Between the two plates of a robot's palm, 20.6 mm apart and 84 mm wide, a cross wall is needed that holds them apart and stops six conduits. With y across the palm and z up from mid-height, the fingers lie at y 28, 0 and -28; their spread tendons, 0.8 mm thick, go through at 10 mm to each side of every finger, at z 3, while the conduits' ferrules, which go into 2.1 mm holes, push forward on the wall with up to 450 N each. Each conduit's thin liner runs on through the wall with its tendon. A bundle of other conduits, about 11 mm wide and 13 high, passes on each finger's line at mid-height. More conduits, for the thumb, need the corner beyond y 22 and below z -3.5; the lower plate is cut back for them and ends at y 17.5 there. Behind the wall there is room along the upper plate. Ten a year, used indoors.

I mill the wall from 7075, 6 mm thick, 83.4 mm wide and as high as the gap. Each stop is a 2.1 mm seat, 2 mm deep, that narrows to 1.2 mm and ends in a flared mouth, so the tendon does not run over an edge.

Two fingers get windows of 12 x 14.6 mm. The third's is open below, since the thumb's conduits need that corner, and there only a strip 3 mm high joins the outer stop to the rest. Left alone, 450 N at 16 mm from the strip's inner end would bend it with 400 MPa, too near the alloy's yield. So behind each outer stop a foot runs back 14 mm under the upper plate, 5.5 mm thick, with two M3 screws that take the push straight into the plate.

Two more M3 threads in each edge, between the windows, tie the wall to both plates. It is anodised black.

The part in build123d (millimetres):

```python
"""Palm bulkhead. Parts the plates and stops the conduits of the spread tendons; x runs across the palm and z along it."""

import math
from build123d import *

FINGER_PITCH = 28
KNUCKLES = {"index": (123, FINGER_PITCH), "middle": (121, 0), "ring": (117, -FINGER_PITCH)}
PITCH = {1.6: 0.35, 2: 0.4, 3: 0.5, 4: 0.7}
STOP_HOLE = 2.1
TENDON_HOLE = 1.2
STOP_DEPTH, FLARE = 2, 0.5  # a tendon leaves its hole by a flared and polished mouth
SPREAD_Z = 3
SPREAD_STOP_Y = 10
PLATE_IN = 10.3
PALM_Y = 42
BULKHEAD_X, BULKHEAD_WINDOW = (76, 82), (12, 14.6)
BULKHEAD_SCREWS = [(79, 13), (79, -14)]
BULKHEAD_FOOT, FOOT_SCREWS = (14, 5.5), [(x, y) for y in (37.5, -37.5) for x in (65.5, 73)]  # a foot under the upper plate behind each outer stop: length, thickness
LOW = (Align.CENTER, Align.CENTER, Align.MIN)
Y = Vector(0, 1, 0)
Z = Vector(0, 0, 1)
CUT = Mode.SUBTRACT


def polar(r, degrees, centre=(0, 0)):
    return centre[0] + r * math.cos(math.radians(degrees)), centre[1] + r * math.sin(math.radians(degrees))


def bearing_of(a, b):
    return math.degrees(math.atan2(b[1] - a[1], b[0] - a[0]))


def thickness(span):
    return span[1] - span[0]


def outline(corners, plane=Plane.XY):
    """The sketch that a belt round the corners encloses."""
    circles = [(*c, 0)[:3] for c in corners]
    normals = [bearing_of(a, b) - math.degrees(math.acos((a[2] - b[2]) / math.dist(a[:2], b[:2]))) for a, b in zip(circles, circles[1:] + circles[:1])]
    with BuildSketch(plane) as sketch:
        with BuildLine():
            for k, (u, v, r) in enumerate(circles):
                before, after, following = normals[k - 1], normals[k], circles[(k + 1) % len(circles)]
                sweep = (after - before) % 360 if r > 0 else -((before - after) % 360)
                if r:
                    ThreePointArc(*(polar(r, before + sweep * part, (u, v)) for part in (0, 0.5, 1)))
                Line(polar(r, after, (u, v)), polar(following[2], after, following))
        make_face()
    return sketch.sketch


def plan(corners, z0, z1, mode=Mode.ADD):
    """An outline in x and y, extruded from z0 to z1."""
    extrude(outline(corners, Plane.XY.offset(z0)), amount=z1 - z0, dir=Z, mode=mode)


def box(u0, u1, v0, v1, r=0):
    return [(u0 + r, v0 + r, r), (u1 - r, v0 + r, r), (u1 - r, v1 - r, r), (u0 + r, v1 - r, r)]


def rods(d, spots, along, length, mode=Mode.ADD):
    with Locations(*(Plane(spot, z_dir=along).location for spot in spots)):
        Cylinder(d / 2, length, align=LOW, mode=mode)


def holes(d, spots, along, depth, mouth=0):
    """Holes from the spots; mouth is the width of a 90 degree chamfer or countersink."""
    rods(d, spots, along, depth, CUT)
    if mouth:
        with Locations(*(Plane(spot, z_dir=along).location for spot in spots)):
            Cone(d / 2 + mouth, d / 2, mouth, align=LOW, mode=CUT)


def blind_threads(thread, spots, along, depth):
    """Threads at their major diameter, with the tap drill's run-on."""
    holes(thread, spots, along, depth)
    holes(thread - PITCH[thread], spots, along, depth + 3 * PITCH[thread])


def conduit_stops(spots, along, length, depth=STOP_DEPTH, flare=0):
    """Seats for the conduits' ferrules; only the tendon goes on, in the conduit's liner."""
    holes(STOP_HOLE, spots, along, depth)
    holes(TENDON_HOLE, [Vector(spot) + Vector(along) * length for spot in spots], -Vector(along), length, flare)


thick, (wide, high) = thickness(BULKHEAD_X), BULKHEAD_WINDOW
edge, (foot_l, foot_t) = PALM_Y - 0.3, BULKHEAD_FOOT
index = [(FINGER_PITCH - wide / 2, -3), (FINGER_PITCH - wide / 2 + 2.6, high / 2 - 2.6, -2.6), (FINGER_PITCH + wide / 2 - 2.6, high / 2 - 2.6, -2.6), (FINGER_PITCH + wide / 2, -3)]
with BuildPart() as wall:
    plan([(-edge, -PLATE_IN), (17, -PLATE_IN), *index, (edge, -3), (edge, PLATE_IN), (-edge, PLATE_IN)], 0, thick)
    for y in (0, -FINGER_PITCH):
        plan(box(y - wide / 2, y + wide / 2, -high / 2, high / 2, 2.6), 0, thick, CUT)
    for way in (1, -1):
        plan(box(*sorted((way * (FINGER_PITCH + wide / 2), way * edge)), PLATE_IN - foot_t, PLATE_IN), -foot_l, 0)
    holes(3, [(y, PLATE_IN, x - BULKHEAD_X[0]) for x, y in FOOT_SCREWS], -Y, foot_t)
    conduit_stops([(y + way * SPREAD_STOP_Y, SPREAD_Z, 0) for _, y in KNUCKLES.values() for way in (1, -1)], Z, thick, flare=FLARE)
    for way in (1, -1):
        blind_threads(3, [(y, way * PLATE_IN, thick / 2) for _, y in BULKHEAD_SCREWS], -way * Y, 7)

result = wall.part
```
